We need ten short frame beams a year for a small tracked robot built on an 8 mm grid. Each joins its neighbours through three parallel holes, at 0, 8 and 16 mm along its length, and has an 8 × 8 × 24 mm cell to itself with other beams against its faces. The holes take snap pins of 4.88 mm. A pin's collar, 6.0 mm across, reaches 0.7 mm past the joint plane, and its lip snaps out 7.1 mm from the joint plane. In two of the beams an end hole is also the plain bearing of a 4.8 mm cross axle, its arms 1.82 mm wide, which turns at up to 190 rpm and presses with 40 N if a track jams. Indoor use, dry.

Ten pieces justify no mould, so the beam is printed in PA12 powder and dyed. It is 7.4 mm wide, 7.8 mm thick and 23.4 mm long, which leaves play on every side of its cell.

Each finished hole is 4.9 mm with a 6.2 × 0.8 mm counterbore at both ends. One counterbore swallows the collar; the other gives the lip an edge to snap behind. A 0.3 mm chamfer leads the pin in. Printing is too coarse for this fit, so the holes are drilled afterwards, which also gives the axle a true bearing. A sintered bore may come out 0.3 mm too wide: printed at 4.9 mm it could reach 5.2 mm and leave the drill nothing to cut. The program therefore draws the bores at 4.5 mm, which come out at 4.8 mm at most. The chamfer's mouth is 5.5 mm, and its cone runs on to the smaller bore, so that the drill leaves the 0.3 mm chamfer. That bearing is 5.6 mm long, and at worst the axle presses on the tip of one arm: 40 / (1.82 × 5.6) = 3.9 MPa. Dry nylon bears about 7 MPa, and a jammed axle stands still.

Between the holes, hourglass pockets 3 mm deep from each face save weight. They leave a 1.8 mm web in the middle, 1.2 mm side walls (1.1 mm in the outermost 0.8 mm) and about 1.15 mm round each drilled hole. The thinnest wall is the rim beside each counterbore, 0.6 mm thick but only 0.8 mm high.

CAD program (FreeCAD, mm):

```python
"""Beam 3."""

import FreeCAD as App
import Part
from FreeCAD import Vector

M = 8.0                                   # one module: the pitch of holes and studs
BEAM_W = 7.4
BEAM_T = 7.8
HOLE_D, CBORE_D, CBORE_H = 4.9, 6.2, 0.8
PRINT_D = 4.5                             # a pin hole's bore as printed; it is then drilled to HOLE_D
LEAD_IN = 0.3                             # the chamfer at the mouth of every pin hole
POCKET_W, POCKET_R, POCKET_H = 5.0, 3.6, 3.0


def block(x, y, w, l, z0, z1):
    """A block about (x, y), w by l."""
    return Part.makeBox(w, l, abs(z1 - z0), Vector(x - w / 2, y - l / 2, min(z0, z1)))


def pin_hole(length=BEAM_T):
    """The upper half of a standard pin hole along Z: the bore, the lead-in and the counterbore. The lead-in's cone runs on to the printed bore, and the drill leaves LEAD_IN of it."""
    mouth, bore, floor = HOLE_D / 2 + LEAD_IN, PRINT_D / 2, length / 2 - CBORE_H
    lead_in = mouth - bore
    return Part.makeCylinder(bore, floor - lead_in).multiFuse([
        Part.makeCone(bore, mouth, lead_in, Vector(0, 0, floor - lead_in)),
        Part.makeCylinder(CBORE_D / 2, CBORE_H, Vector(0, 0, floor)),
    ])


def beam_pocket():
    """The hourglass that lightens a beam between two holes."""
    z0, z1 = BEAM_T / 2 - POCKET_H, BEAM_T / 2 - CBORE_H
    pocket = block(0, 0, M / 2, POCKET_W, z0, z1)
    for x in (-M / 2, M / 2):
        pocket = pocket.cut(Part.makeCylinder(POCKET_R, z1 - z0, Vector(x, 0, z0)))
    return pocket


def make_beam(length, thick=BEAM_T):
    """A beam along X with its first hole on the origin, halfway through its thickness; the joint planes of a beam 7.8 thick lie at Z = 4 and -4."""
    end, r = M * (length - 1), BEAM_W / 2
    outline = Part.Wire([
        Part.LineSegment(Vector(0, -r, 0), Vector(end, -r, 0)).toShape(),
        Part.Arc(Vector(end, -r, 0), Vector(end + r, 0, 0), Vector(end, r, 0)).toShape(),
        Part.LineSegment(Vector(end, r, 0), Vector(0, r, 0)).toShape(),
        Part.Arc(Vector(0, r, 0), Vector(-r, 0, 0), Vector(0, -r, 0)).toShape(),
    ])
    beam = Part.Face(outline).extrude(Vector(0, 0, thick / 2))

    for i in range(length - 1):
        gap = Vector(M * (i + 0.5), 0, 0)
        beam = beam.cut(block(gap.x, gap.y, M - 3.2, POCKET_W + 0.2, thick / 2, thick / 2 - CBORE_H))
        beam = beam.cut(beam_pocket().translated(gap))
    for i in range(length):
        beam = beam.cut(pin_hole(thick).translated(Vector(M * i, 0, 0)))

    return beam.fuse(beam.mirror(Vector(0, 0, 0), Vector(0, 0, 1))).removeSplitter()


result = make_beam(3)
Part.show(result)
```
